Along the back of a big outdoor animatronic animal, eleven pairs of ribs in 12 mm square steel bar must be joined on the centre line and held up from the body frame. Measured rearward from the first rib, with the height of the ribs' outer faces above the frame's top, they stand at: 0/621, 300/678, 570/706, 1150/677, 1450/637, 1970/566, 2230/536, 2690/486, 3110/430, 3430/386 and 3720/346 mm. Support is available on four cross members, each 80 mm wide: one at 750 mm, 321 mm high, and three at 1750, 2750 and 3610 mm, at height 0. The ribs are also welded to a strip on the frame along each flank, and to one under the belly. A rib may be pushed with 600 N. Foam skin is glued over the ribs. Make 12 a year; all the steel is galvanised.

One upright strip can follow the whole back, so I cut it in a single piece by laser from 4.76 mm S235 and galvanise it with the frame. It is 3744 mm long. Its upper edge runs straight from rib to rib, with a 24 mm flat at each, level with the bars' outer faces, so that it presses no deeper into the foam than they do. The ribs are welded against its two sides.

The strip is 70 mm deep. The front rib overhangs the first support by 750 mm: a push straight down asks 600 N × 750 mm / 3890 mm³ = 116 MPa, even if the strip carries it alone. Sideways the strip has only 264 mm³, and alone it would bend at 1700 MPa; that way the ribs must hold it, from the flanks.

Four legs grow out of the same plate and need no brackets. Each is 60 mm wide where it lands, inside the 80 mm supports, and widens by 12 mm a side toward the strip.

The part in FreeCAD (millimetres):

```python
"""Ridge plate, drawn flat: x runs rearward, with the first rib at x = -450; y is the height, with the frame's top at y = 2923.75.

The tables below call the way rearward y and the height z.
"""

import FreeCAD as App
import Part
from FreeCAD import Vector

LIFT = Vector(0, -560, 3000)  # the neck's pivot; its bearings stand on the frame's top
TRUNK = [
    (-5715, 122, 3222, 3584, 3385), (-5660, 137, 3212, 3584, 3382), (-5590, 144, 3203, 3582, 3370), (-5500, 147, 3190, 3578, 3352), (-5200, 158, 3136, 3545, 3298),
    (-4900, 174, 3084, 3515, 3250), (-4300, 200, 3014, 3498, 3190), (-3700, 220, 2960, 3490, 3150), (-3100, 246, 2892, 3482, 3105), (-2500, 282, 2800, 3476, 3045),
    (-1900, 328, 2692, 3484, 2985), (-1300, 385, 2560, 3498, 2920), (-900, 438, 2452, 3530, 2890), (-540, 500, 2295, 3578, 2860), (-250, 562, 2060, 3636, 2790),
    (100, 628, 1862, 3680, 2690), (500, 688, 1762, 3668, 2610), (1050, 728, 1725, 3605, 2560), (1600, 718, 1755, 3530, 2570), (2200, 645, 1905, 3465, 2630),
    (2800, 535, 2125, 3385, 2720), (3500, 415, 2330, 3290, 2800), (4300, 322, 2460, 3190, 2820), (5100, 258, 2540, 3105, 2820), (6400, 185, 2570, 2965, 2770),
    (7600, 125, 2495, 2765, 2630), (8600, 72, 2365, 2525, 2445), (9250, 34, 2265, 2345, 2305), (9400, 12, 2256, 2286, 2271),
]
RIBS = [-450, -150, 120, 700, 1000, 1520, 1780, 2240, 2660, 2980, 3270]  # y of the body's ribs
WALLS = [(-5760, 17), (-5660, 17), (-5500, 19), (-5150, 21), (-4700, 29), (-3400, 34), (-2940, 38), (-1080, 60), (-800, 52), (-540, 52), *((y, 52) for y in RIBS), (3300, 50),
         (3950, 48), (4930, 40), (5380, 36), (6240, 32), (6630, 28), (7440, 24), (7780, 24), (8800, 24)]


def curve(rows):
    """A function through the rows, by their first column; smooth, and never overshooting them."""
    keys = [r[0] for r in rows]
    rates = [[(v - u) / (b[0] - a[0]) for u, v in zip(a[1:], b[1:])] for a, b in zip(rows, rows[1:])]
    slopes = [rates[0], *([2 * p * q / (p + q) if p * q > 0 else 0 for p, q in zip(a, b)] for a, b in zip(rates, rates[1:])), rates[-1]]

    def at(s):
        k = min(max(sum(key <= s for key in keys) - 1, 0), len(rows) - 2)
        h = keys[k + 1] - keys[k]
        t = min(max((s - keys[k]) / h, 0), 1)
        return [(1 + 2 * t) * (1 - t) ** 2 * a + t * (1 - t) ** 2 * h * p + t * t * (3 - 2 * t) * b + t * t * (t - 1) * h * q
                for a, b, p, q in zip(rows[k][1:], rows[k + 1][1:], slopes[k], slopes[k + 1])]
    return at


trunk_at = curve(TRUNK)


def between(rows, s):
    """Straight from row to row, by their first column."""
    k = min(max(sum(r[0] <= s for r in rows) - 1, 0), len(rows) - 2)
    t = (s - rows[k][0]) / (rows[k + 1][0] - rows[k][0])
    return [a + (b - a) * t for a, b in zip(rows[k][1:], rows[k + 1][1:])]


def room_within(walls):
    return [(y, half - wall, low + wall, top - wall, mid) for y, wall in walls for half, low, top, mid in [trunk_at(y)]]


ROOM = room_within(WALLS)
T5 = 4.76
T13 = 12.7
T19 = 19.05


def plate(outline, thickness):
    """A cut plate: an outline of points."""
    points = [Vector(x, y, 0) for x, y in outline]
    flat = Part.Face(Part.makePolygon(points + points[:1]))
    return flat.extrude(Vector(0, 0, thickness))


HOOP_SUNK = 1.5
TOP_TIES = (1300, 2300, 3160)
BLOCK = dict(height=57.2)  # pillow block UCP210
RAIL_TOP = LIFT.z - BLOCK["height"] - T19
BRIDGE_Y, BRIDGE_Z = 300, 3232  # middle and underside of the front support, which is T13 thick
SPINE_DEPTH = 70
LEG_WIDTH = 60


def following(edge, depth, feet):
    """The outline of a strip that runs along the ribs, with a flat at each, and has feet (y, where it lands) on the frame."""
    outer = [(y + dy, v) for y, v in edge for dy in (-12, 12)]
    inner = [(y, v + depth) for y, v in (outer[0], *edge[1:-1], outer[-1])]
    for y, land in feet:
        inner += [(y + s * LEG_WIDTH / 2 + dy, v) for s in (-1, 1) for dy, v in ((0, land), (s * 12, between(edge, y + s * LEG_WIDTH / 2)[0] + depth))]
    clear = [p for p in inner if p[1] in [land for _, land in feet] or all(abs(p[0] - y) >= LEG_WIDTH / 2 + 11 for y, _ in feet)]
    return outer + sorted(clear, reverse=True)


edge = [(y, between(ROOM, y)[2] + HOOP_SUNK) for y in RIBS]

result = plate(following(edge, -SPINE_DEPTH, [(BRIDGE_Y, BRIDGE_Z + T13), *((y, RAIL_TOP) for y in TOP_TIES)]), T5)
Part.show(result)
```
